- Job: the left ear of a toy knight robot's helmet, with an upright aerial. Decoration only.
- Datum: the centre of a slot in the helmet's side, on the seam between its front and back halves. The slot is 3.1 mm front to back and 5.3 high.
- The helmet's outer face is 13.2 mm from the head's middle at the slot, 12.7 at 6.5 mm below it, and 13.0 at 4.5 above. The wall is 1.4 thick. Both halves close round whatever sits in the slot.
- Room: the torso's collar is 13.3 mm below the datum. Stay under the helmet's crest, 21 above.
- Children from five up will pull it, bend it and fall on it. It must not stab or snap off.
- 200,000 a year.

An upright aerial on a child's toy is a poking hazard if it's stiff, so the whole ear is moulded in soft PVC. The aerial is 3 mm thick and ends in a 4.4 mm bulb with a rounded top, 16.8 above the slot's centre. It bends away under a hand.

The slot lies on the helmet's seam, so the ear needs no glue or screw. A tab of 2.8 × 5 mm passes through the slot with 0.15 to spare all round. Inside the wall it carries a plate of 4.8 × 6.6, larger than the slot on every side, which holds it once the halves are closed. As the plate is soft too, that needs a pull test.

The pod's inner face is cut to follow the helmet's side, so it lies within about a millimetre of it. The rest is shape: stacked oval rings that taper to a point at the jaw, with one groove 0.35 deep.

The part in build123d (millimetres):

```python
"""Left ear, where it sits on the robot: x runs outward from the head's middle, y backward from the helmet's seam, z up from the floor. The slot's centre is at y = 0, z = 154.5."""

import math
from build123d import *

GROOVE = 0.35  # depth of a panel line
FAR = 24  # past the ear, front and back
PARTING = Plane.XZ
EAR_Z, EAR_TAB, EAR_ANCHOR = 154.5, (2.8, 5), (10, 11.2)
ANTENNA_X, ANTENNA_D, BULB_D, BULB_Z, ANTENNA_TOP = 14.9, 3, 4.4, 165, 171.3
EAR = [(144.8, 12.8, -4, 0.7, 1), (148, 13.9, -1.8, 2, 3), (151.4, 15, 0, 3.1, 4.2), (151.8, 14.8, 0, 2.6, 3.4), (153.6, 14.8, 0, 2.7, 3.5), (154.2, 15, 0, 3, 3.8),
       (155, 15, 0, 3, 3.8), (155.4, 14.8, 0, 2.7, 3.4), (156.6, 14.8, 0, 2.7, 3.4), (157.6, 15.1, 0, 3.1, 4.1), (158.6, 15.1, 0, 3, 4), (159.2, 14.8, 0, 2.1, 2.4)]
EAR_GROOVE = [(16.5, 151), (15.1, 148.6), (13.9, 146.6)]
TEMPLE = [(0, 142), (12, 142), (12.85, 148), (13.3, 152), (13.3, 160), (0, 160)]  # the ear lies against the helmet here


def beside(points, gap, closed=True):
    """A chain of points moved sideways by gap, with mitred corners."""
    moved = []
    for k, here in enumerate(points):
        ends = [(points[k - 1], here)] * (closed or k > 0) + [(here, points[(k + 1) % len(points)])] * (closed or k < len(points) - 1)
        normals = [Vector(b[1] - a[1], a[0] - b[0]).normalized() for a, b in ends]
        mitre = (normals[0] + normals[-1]) / (1 + normals[0].dot(normals[-1]))
        moved.append((here[0] + gap * mitre.X, here[1] + gap * mitre.Y))
    return moved


def grown(points, gap):
    """An outline made larger by gap all round."""
    area = sum(a[0] * b[1] - b[0] * a[1] for a, b in zip(points, [*points[1:], points[0]]))
    return beside(points, gap if area > 0 else -gap)


def stroke(points, width=0.6):
    """The outline of a line of that width."""
    return beside(points, width / 2, False) + beside(points, -width / 2, False)[::-1]


def frame(u0, u1, v0, v1):
    return [(u0, v0), (u1, v0), (u1, v1), (u0, v1)]


def lying(plane, points, height=0):
    """The face of an outline, so far off a plane."""
    return Face(Wire.make_polygon([plane.from_local_coords((u, v, height)) for u, v in points]))


def prism(plane, outlines, start, end, taper=0):
    """Outlines drawn from start to end off a plane; they close in by the taper."""
    closing = abs(end - start) * math.tan(math.radians(taper))
    with BuildPart() as prisms:
        for points in outlines:
            if taper:
                loft([lying(plane, points, start), lying(plane, grown(points, -closing), end)], ruled=True)
            else:
                extrude(lying(plane, points, start), end - start, dir=plane.z_dir)
    return prisms.part


tab_y, tab_z = EAR_TAB[0] / 2, EAR_TAB[1] / 2
with BuildPart() as ear:
    for z, x, y, wide, deep in EAR:
        with BuildSketch(Plane.XY.offset(z)):
            with Locations((x, y)):
                Ellipse(deep, wide, rotation=90)
    loft(ruled=True)
    add(prism(PARTING, [stroke(EAR_GROOVE, 0.5)], 1, FAR) - ear.part.translate((0, GROOVE, 0)), mode=Mode.SUBTRACT)
    add(prism(PARTING, [TEMPLE], -FAR, FAR), mode=Mode.SUBTRACT)
    with BuildSketch(Plane.YZ.offset(ANTENNA_X)):
        with BuildLine():
            Polyline((BULB_D / 2 - 0.2, ANTENNA_TOP - 2), (BULB_D / 2, BULB_Z + 0.4), (ANTENNA_D / 2, BULB_Z), (ANTENNA_D / 2, 158.8), (0, 158.8), (0, ANTENNA_TOP))
            RadiusArc((0, ANTENNA_TOP), (BULB_D / 2 - 0.2, ANTENNA_TOP - 2), 2.05)
        make_face()
    revolve(axis=Axis((ANTENNA_X, 0, 0), (0, 0, 1)))
    add(prism(Plane.YZ, [frame(-tab_y, tab_y, EAR_Z - tab_z, EAR_Z + tab_z)], 10.5, 14.5))
    add(prism(Plane.YZ, [frame(-tab_y - 1, tab_y + 1, EAR_Z - tab_z - 0.8, EAR_Z + tab_z + 0.8)], *EAR_ANCHOR))

result = ear.part
```
